This floor carries a 27 kg benchtop solvent chromatograph with 16 kg of bottles on top, 10 mm above the bench. In mm as x/y from the cabinet's middle and rear face, M4 feet sit at -155/28, 152/28, -155/120, 152/110, -155/392, 65/392 and 134.5/402; side panels at x ±177.8 take M4 screws 22 above the bench at y 100 (-x also 350); the floor stays within y 424, beyond x 98 within 316, except under a column foot rounded by 38 about 134.5/380. M3 screws come from above at 0/270, 20/290, 124/276, 152/276, -35/254, -35/306, 55/254, 55/306, -36/198, -8/226, -167.5/240, -128.5/240, from below at -108/300, -92/300, 143/289, 143/305, -130/143, -60/143, -66/262, 2.9 screws at 109.5/360, 159.5/360, and M3 at 125.5/387 and 143.5/373 for a column socket aligned on assembly; M4 posts stand at 115.5/300 and -128/52, the second for the mains' protective earth, steel walls are welded on top along x 90 (y 10 to 405), at y 70 (x -178 to -163 and 75 to 90) and round the mains corner (out to x -111 and y 70), cables along y are tied at -40/120, 60/105, -65/200, 163/60, 163/130, 163/240, vapour must sink out; make 600 a year.

The floor joins feet, side panels, three welded walls and a dozen small units, so nearly all of it is a flat sheet with holes. I laser-cut it from 1.2 mm DC01 steel and bend two flanges; at 600 a year that needs no press tool. The powder coat comes only after the nuts and the earth post are pressed in and the walls are welded on. The threads and a 10 mm circle round the earth post are masked, so that the earth's washer meets bare steel.

Shared evenly, 43 kg is 6.1 kg on each of the seven feet. The side flanges are 20 mm high, enough to hold the panels' 8 mm nuts clear of the bend. Screws from above and the feet get pressed-in nuts, so nobody has to hold a nut under the machine.

The column socket's two holes are 4 mm for M3 screws. That gives 0.5 mm each way to align it. Under the column foot the edge has a 37 mm radius and stays hidden by 1 mm.

Solvent vapour is heavier than air and sinks through eight slots of 6 x 32 mm near the front. Pairs of short slots leave 5.5 mm bridges for the cable ties.

CAD program (CadQuery, mm):

```python
"""Base pan."""

import cadquery as cq

CLEAR = {3: 3.4, 4: 4.5, 5: 5.5}
CLINCH_HOLE = {3: 4.2, 4: 5.4}
HALF = 179
FRONT = 424
FLOOR = 10
T = 1.2
BEND_R = 1.5
SETTING_HOLE = 4
SET, INNER = T + BEND_R, HALF - T
WALL_X = 90
TOWER_X = WALL_X + T
BAY_X = (WALL_X - INNER) / 2
FEET = [(-155, 28), (152, 28), (-155, 120), (152, 110), (-155, 392), (65, 392), (134.5, 402)]
BED_POST = (-66, 262)
VALVE = ((TOWER_X + INNER) / 2, 380)
TOWER_SIDE = 298
ANCHOR = (115.5, 300)
FOOT_R = 38
FOOT_BOSSES = [(-25, -20), (25, -20)]
OUTLET_SCREWS = [(-9, 7), (9, -7)]
FOOT = VALVE
LEAK_CUP, LEAK_CUP_SCREWS = (138, 260), [(-14, 16), (14, 16)]
CROSS_SCREWS = [(-10, -10), (10, 10)]
CELL = (10, 280)
LAMP, SPECTROMETER = (CELL[0] - 45, CELL[1]), (CELL[0] + 45, CELL[1])
PURGE, AIR_PUMP, SNIFFERS = (-22, 212), (-148, 240), [(-100, 300), (143, 297)]
OPTIC_EAR, PURGE_EAR, AIR_PUMP_EAR = (0, 26), (14, 14), (19.5, 0)
MANIFOLD = (-95, 150)
UNIT_SCREWS, MANIFOLD_SCREWS = [(-8, 0), (8, 0)], [(-35, -7), (35, -7)]


def spots(place, points):
    """Places on the floor around a placed piece."""
    return [(place[0] + a, place[1] + b) for a, b in points]


BAY_SIDE_FIX = [(100, 22), (350, 22)]
TOWER_SIDE_FIX = [(100, 22)]
CELL_FIX = spots(CELL, CROSS_SCREWS)
CUP_FIX = spots(LEAK_CUP, LEAK_CUP_SCREWS)
EAR_FIX = [
    (unit[0] + s * ear[0], unit[1] + s * ear[1])
    for unit, ear in ((LAMP, OPTIC_EAR), (SPECTROMETER, OPTIC_EAR), (PURGE, PURGE_EAR), (AIR_PUMP, AIR_PUMP_EAR))
    for s in (-1, 1)
]
CLINCH_NUTS = {4: FEET + [ANCHOR], 3: CELL_FIX + CUP_FIX + EAR_FIX}
EARTH_STUDS = [(-128, 52)]
UNIT_BOLTS = (
    spots(SNIFFERS[0], UNIT_SCREWS)
    + spots(SNIFFERS[1], [(-b, a) for a, b in UNIT_SCREWS])
    + spots(MANIFOLD, MANIFOLD_SCREWS)
    + [BED_POST]
)
OUTLET_BOLTS = spots(FOOT, OUTLET_SCREWS)
BOSS_BOLTS = spots(FOOT, FOOT_BOSSES)
TIES = {
    "floor": (-40, 120),
    "waste": (60, 105),
    "wet": (-65, 200),
    "pump 1": (163, 60),
    "pump 2": (163, 130),
    "pump 3": (163, 240),
}


def flange(x, inward, start, end, height):
    """A right-angle flange whose outer corner runs from start to end."""
    return (
        cq.Workplane("XZ", origin=(x, start, FLOOR))
        .moveTo(0, height)
        .lineTo(0, SET)
        .tangentArcPoint((inward * SET, 0), relative=False)
        .lineTo(inward * (SET + 1), 0)
        .lineTo(inward * (SET + 1), T)
        .lineTo(inward * SET, T)
        .tangentArcPoint((inward * T, SET), relative=False)
        .lineTo(inward * T, height)
        .close()
        .extrude(start - end)
    )


edge, toe = INNER - SET, FOOT_R - 1
pan = (
    cq.Workplane("XY", origin=(0, 0, FLOOR))
    .polyline([
        (-edge, 1.5), (edge, 1.5), (edge, TOWER_SIDE), (FOOT[0] + toe, TOWER_SIDE), (FOOT[0] + toe, FOOT[1]),
        (TOWER_X, FOOT[1]), (TOWER_X, FRONT - 1), (-edge, FRONT - 1),
    ])
    .close()
    .extrude(T)
    .union(cq.Workplane("XY", origin=(*FOOT, FLOOR)).circle(toe).extrude(T))
    .union(flange(-INNER, 1, 80, 370, 20))
    .union(flange(INNER, -1, 30, 260, 20))
)

# air and heavy vapour leave the wet deck here
pan = pan.pushPoints([(BAY_X + 20 * (k - 3.5), 375) for k in range(8)]).slot2D(32, 6, 90).cutBlind(T)

for places, d in (
    (UNIT_BOLTS + BOSS_BOLTS, CLEAR[3]),
    (OUTLET_BOLTS, SETTING_HOLE),
    (CLINCH_NUTS[3], CLINCH_HOLE[3]),
    (CLINCH_NUTS[4], CLINCH_HOLE[4]),
    (EARTH_STUDS, 4),
):
    pan = pan.pushPoints(places).circle(d / 2).cutBlind(T)

# clinch nuts in the side flanges
for places, reach in ((BAY_SIDE_FIX, -HALF), (TOWER_SIDE_FIX, HALF)):
    pan = pan.cut(cq.Workplane("YZ").pushPoints(places).circle(CLINCH_HOLE[4] / 2).extrude(reach))

# tie bridges
pan = (
    pan.pushPoints([(x + side, y) for x, y in TIES.values() for side in (-4, 4)])
    .slot2D(6, 2.5, 90)
    .cutBlind(T)
)

result = pan
```
